On a small camera drone, a removable guard keeps a flat palm and walls away from the two right-hand propellers, and the 170 g aircraft may be picked up by it. From the floor amid the rotors (x left, y aft, z up), their axes stand at x = -49.7, y = ±32.4, in duct rims of 33 mm radius at z = 23.7 in front and 24.9 behind, which lean 1.5° outward, the front one 2° back and the rear one 4° forward; blades reach 27.9 mm radius and hubs 2.9 mm above the rim. Catches 5.6 mm wide, with undersides 2.6 mm below the rim, wait at (x, y) = (-84, -32.4), (-84, 32.4), (-32.6, 62), (-71.2, 0) and (-27.6, 0), and a pod with its top at z = 25.6 fills x = -17.6 to -47 ahead of the front duct; 500,000 a year, used outdoors.

A guard has to stop a flat palm and still pass air, so it is mostly gaps: over each rotor two rings of 28.6 and 18.3 mm radius, with three spokes to the middle. The ribs are 1.3 mm wide and 2.1 mm high, deeper than wide because a palm pushes down on them. The middle stays 5.9 mm above the propeller's hub. It doesn't stop a finger: one 15 mm thick passes between the spokes inside the smaller ring, and the blades turn about 6 mm below them. So the propellers must stand still before anyone picks the aircraft up by the guard, and its instructions must say so.

A band follows both rims and joins the rotors in one piece, and a pierced bumper in front meets a wall first. The strip over the pod is cut to clear it.

I mould it in PA6, which bends at the clips without cracking. Five hooks reach down past the catches, each with two barbs that grip 0.55 mm underneath. Notches through the band above three of the hooks let the mould reach their barbs from above, so a two-plate mould without slides is enough. The rings, the band and the bar between the rotors taper 6° a side for release. The spokes and legs taper 1° a side, because plumb sides, up to 5.8 mm high here, would drag in the mould. They narrow upward from 1.6 mm at the feet to 1.2 mm at the middle, which keeps the spokes about as wide as the rings; from 1.3 mm at the feet, only 0.9 mm would be left there.

The part in CadQuery (millimetres):

```python
"""Right guard."""

import math
import cadquery as cq

SIDES = (1, -1)  # left, right
ROTOR_X, ROTOR_Y, RIM_Z = 49.7, 32.4, 22.6
DROOP = 1.5
FRONT, REAR = -1, 1
LEAN = {FRONT: -2, REAR: 4}
RIM_R = 33
NODE_X, WAIST_X = 28.6, 69.6
WING_Z = (15, 25.6)
WING_TIP = 47
BAND_R, BAND_Z, WAIST_R = (34.1, 35.7), (-0.1, 2.5), 12
RINGS = [(28.6, 7.1), (18.3, 8.2)]  # radius, underside
RING_W, RING_H, GUARD_DRAFT = 1.3, 2.1, 6
GUARD_TOP, LEG_W, LEG_DRAFT = 10.8, 1.6, 1  # the legs' width is that of their feet
# the bumper and the brow are convex outlines, less the room behind their hollow sides
BUMPER = [(17.8, -13.4), (27.7, -22.2), (4.8, -45.8), (-0.6, -45.8), (-1.3, -38.2), (-1.3, -13.4)]
BUMPER_BACK = [(-7.95, -35.15), (12, -32.3), (22, -26.6), (31.6, -16.2), (31.6, -5), (-7.95, -5)]
BUMPER_HOLE = [(14.4, -34.2), (4, -43.8), (1.3, -43.8), (0.9, -36.9)]
BUMPER_Z = -1.7
BROW = [(2, -26.6), (2, -36.9), (-19.6, -36.4), (-19.6, -30.6), (-14.8, -26.6)]
BROW_BACK = [(-19.2, -26.8), (-15.2, -30.4), (-7, -33.2), (11, -33.6), (11, -20), (-19.2, -20)]
HOOK_W, HOOK_T, HOOK_DROP = 5.6, 1.1, 4.6
BARB, BARB_W, BARB_Y, BARB_PLAY, CATCH_Z = 0.7, 1.5, 1.9, 0.15, -2.6  # behind the clips


def outline(points, radius=0.0, corners=None):
    """A flat sketch through points, with rounded corners: all of them, or those selected."""
    sketch = cq.Sketch().polygon([*points, points[0]])
    if radius:
        sketch = sketch.vertices(corners).fillet(radius)
    return sketch


def rounded(x, y, radius=0.0):
    """A rectangle over the spans x and y."""
    return outline([(x[0], y[0]), (x[1], y[0]), (x[1], y[1]), (x[0], y[1])], radius)


def about(middle, size):
    return middle - size / 2, middle + size / 2


def prism(sketch, start, end, draft=0.0, along="z"):
    """The sketch drawn from start to end along an axis, narrowing by draft. Along y the sketch is in x and z, along x in y and z."""
    plane, origin, height = {
        "z": ("XY", (0, 0, start), end - start),
        "y": ("XZ", (0, start, 0), start - end),
        "x": ("YZ", (start, 0, 0), end - start),
    }[along]
    return cq.Workplane(plane, origin=origin).placeSketch(sketch).extrude(height, taper=draft).val()


def room_behind(points, start, end, draft):
    """The room behind the hollow side of a prism, which widens upward as the prism narrows from start to end."""
    spread = (end + 0.1 - start) * math.tan(math.radians(draft))
    return (
        cq.Workplane("XY", origin=(0, 0, end + 0.1))
        .polyline(points)
        .close()
        .offset2D(spread, "intersection")
        .extrude(start - end - 0.2, taper=draft)
        .val()
    )


def block(x, y, z):
    return prism(rounded(x, y), *z)


def turned(points, radius=0.0, start=0.0, arc=360.0):
    """A solid of revolution about z, from (radius, height) points."""
    solid = cq.Workplane("XZ").placeSketch(outline(points, radius)).revolve(arc, (0, 0, 0), (0, 1, 0)).val()
    return solid.rotate((0, 0, 0), (0, 0, 1), start)


def polar(radius, angle):
    return radius * math.cos(math.radians(angle)), radius * math.sin(math.radians(angle))


def wing():
    return cq.Location((ROTOR_X, 0, RIM_Z), (0, 1, 0), DROOP)


def duct(end):
    """The middle of a duct's rim: z along the rotor's axis, x outward."""
    return wing() * cq.Location((0, 0, 0), (1, 0, 0), LEAN[end]) * cq.Location((0, end * ROTOR_Y, 0))


def point(place, *xyz):
    return cq.Vector(*(place * cq.Location(xyz)).toTuple()[0])


def upright(place, angle):
    """The plumb plane through a duct's spoke at that angle, with its origin on the axis."""
    middle = point(place, 0, 0, 0)
    radial = point(place, *polar(1, angle), 0) - middle
    return cq.Plane(middle, radial, radial.cross(cq.Vector(0, 0, 1)))


def clips():
    """Where a guard clips on: a plumb frame on the hook's inner face at rim height, with x away from the catch."""
    spots = [
        (point(duct(FRONT), BAND_R[0] + 0.2, 0, 0), 0),
        (point(duct(REAR), BAND_R[0] + 0.2, 0, 0), 0),
        (point(duct(REAR), *polar(BAND_R[0] + 0.2, 120), 0), 120),
        (point(wing(), WAIST_X + 1.6 - ROTOR_X, 0, 0), 0),
        (point(wing(), NODE_X - 1 - ROTOR_X, 0, 0), 180),
    ]
    return [cq.Location(at, cq.Vector(0, 0, 1), way) for at, way in spots]


def rib_section(middle, low, width=RING_W, height=RING_H):
    lean = height * math.tan(math.radians(GUARD_DRAFT))
    return [(middle - width / 2, low), (middle + width / 2, low), (middle + width / 2 - lean, low + height),
            (middle - width / 2 + lean, low + height)]


def guard_underside():
    """The line under a guard's spoke and leg, from the middle to the band: radius, height."""
    return [(0, GUARD_TOP - RING_H + 0.2), (RINGS[1][0], RINGS[1][1] + 0.1), (RINGS[0][0] + 0.4, RINGS[0][1] + 0.1), (RIM_R - 1.1, 3.2),
            (RIM_R - 0.6, 0)]


def guard_half(end):
    """The rings, spokes, legs and band over one rotor."""
    place = duct(end)
    band = rib_section(sum(BAND_R) / 2, BAND_Z[0], BAND_R[1] - BAND_R[0], BAND_Z[1] - BAND_Z[0])
    waist = math.degrees(math.asin(ROTOR_Y / (BAND_R[1] + WAIST_R)))
    reach = 124 if end == REAR else 80
    under = guard_underside()
    leg = [(BAND_R[1] - 0.5, 0), (BAND_R[1] - 0.5, BAND_Z[1] - 0.1), (RINGS[0][0] + 1.1, RINGS[0][1] + RING_H - 0.15)]
    spoke = [(RINGS[1][0], RINGS[1][1] + RING_H - 0.1), (0, GUARD_TOP), *under]
    short = [(RINGS[0][0], RINGS[0][1] + RING_H - 0.15), (RINGS[0][0], RINGS[0][1] + 0.1), *under[2:]]
    # the sides of a spoke and its leg, which lean in as they rise: radius along x, height along y
    taper = prism(rounded((-1, BAND_R[1] + 1), about(0, LEG_W)), -0.1, GUARD_TOP + 0.1, LEG_DRAFT, "y")

    part = cq.Workplane("XY")
    for radius, low in RINGS:
        part = part.union(turned(rib_section(radius, low), 0.25, 30).moved(place))
    low, high = under[0][1] - 0.1, GUARD_TOP + 0.1
    hub = cq.Solid.makeCone(1.5, 1.5 - (high - low) * math.tan(math.radians(10)), high - low, cq.Vector(0, 0, low), cq.Vector(0, 0, 1))
    part = part.union(hub.moved(place))
    part = part.union(turned(band, 0.3, -waist if end == REAR else -reach, waist + reach).moved(place))
    bend = [(BAND_R[1] + WAIST_R - r, z) for r, z in band]
    centre = place * cq.Location((*polar(BAND_R[1] + WAIST_R, -end * waist), 0))
    part = part.union(turned(bend, 0.3, 180 - waist if end == REAR else 180 + 6, waist - 6).moved(centre))
    for angle in (0, 60, 120, -60, -120):
        plumb = upright(place, -end * 48 if angle == -end * 60 else angle)
        knee = cq.selectors.NearestToPointSelector((*leg[-1], 0))
        side = outline([*leg, *(short if angle % 120 else spoke)], 1.2, knee)
        part = part.union(
            cq.Workplane(plumb).placeSketch(side).extrude(LEG_W, both=True).intersect(taper.moved(cq.Location(plumb)))
        )
    return part


def hook():
    """A clip of the guard: a tab with a barb on each side of the leg, where the mould can reach them."""
    tab = prism(outline([(0, BAND_Z[1] + 0.15), (HOOK_T + 0.2, BAND_Z[1] + 0.15), (HOOK_T + 0.5, 0.9), (HOOK_T + 0.5, -0.3),
                         (HOOK_T - 0.2, -HOOK_DROP), (0, -HOOK_DROP)]), -HOOK_W, HOOK_W, along="y")
    front = prism(outline([(-HOOK_W / 2 - 0.2, 0), (-HOOK_W / 2, -HOOK_DROP - 0.1), (HOOK_W / 2, -HOOK_DROP - 0.1), (HOOK_W / 2 + 0.2, 0),
                           (HOOK_W / 2, 3), (-HOOK_W / 2, 3)]), -2, 3, along="x")
    part = cq.Workplane(obj=tab).intersect(front)
    for side in SIDES:
        part = part.union(
            prism(outline([(0.3, CATCH_Z - BARB_PLAY), (-BARB, CATCH_Z - BARB_PLAY), (-BARB, CATCH_Z - 0.6), (0, -HOOK_DROP + 0.2),
                           (0.3, -HOOK_DROP + 0.2)]), *about(side * BARB_Y, BARB_W), along="y")
        )
    return part.val()


def bumper():
    """The pierced bumper."""
    top = BAND_Z[1] + 0.1
    return prism(outline(BUMPER, 2, "<Y"), BUMPER_Z, top, 4).cut(
        room_behind(BUMPER_BACK, BUMPER_Z, top, 4)
    ).cut(
        prism(outline(BUMPER_HOLE, 0.5), BAND_Z[1] + 0.2, BUMPER_Z - 0.1, 4)
    ).cut(
        prism(rounded((-3, -0.85), (-37.3, -33)), BUMPER_Z - 0.1, 0.3, 5)
    )


def brow():
    """The guard's strip over a pod, from the bumper to the front spoke."""
    low, high = 0.2, BAND_Z[1] + 0.2
    return prism(outline(BROW, 1.2, "<X"), low, high, GUARD_DRAFT).cut(room_behind(BROW_BACK, low, high, GUARD_DRAFT))


def pod_clearance():
    return prism(rounded((10, WING_TIP + 0.7), (-72, -54)), 10, WING_Z[1] + 0.1, 2)


def make_left_guard():
    front = duct(FRONT)
    guard = guard_half(FRONT).union(guard_half(REAR))
    # pierced bumper, and the brow that lies over the pod
    guard = guard.union(bumper().moved(front))
    for x, y in ((4.6, -39.2), (8.4, -37.2)):
        bar = prism(rounded((-0.62, 0.62), (-4.2, 4.2) if x < 6 else (-2.6, 2.6)), BUMPER_Z + 0.1, BAND_Z[1] - 0.9, 4)
        guard = guard.union(bar.moved(front * cq.Location((x, y, 0), (0, 0, 1), 40)))
    guard = guard.union(brow().moved(front))
    # tie bar between the rotors, and the node where the inner legs land
    guard = guard.union(
        prism(outline(rib_section(0, 0.1, 1.5)), NODE_X - 1.5 - ROTOR_X, WAIST_X + 2.2 - ROTOR_X, along="x").moved(wing())
    )
    guard = guard.union(
        prism(rounded((30.4 - ROTOR_X, 34.4 - ROTOR_X), (-3.4, 3.4), 1.2), 0.25, 2.6, GUARD_DRAFT).moved(wing())
    )
    # notches through the band, by which the mould reaches the barbs
    for clip in clips()[:3]:
        for side in SIDES:
            notch = block((-BARB - 0.8, -0.02), about(side * (BARB_Y + 0.05), BARB_W + 0.6), (-1, 3.2))
            guard = guard.cut(notch.moved(clip))
    for clip in clips():
        guard = guard.union(hook().moved(clip))
    return guard.cut(pod_clearance())


result = make_left_guard().mirror("YZ")
```
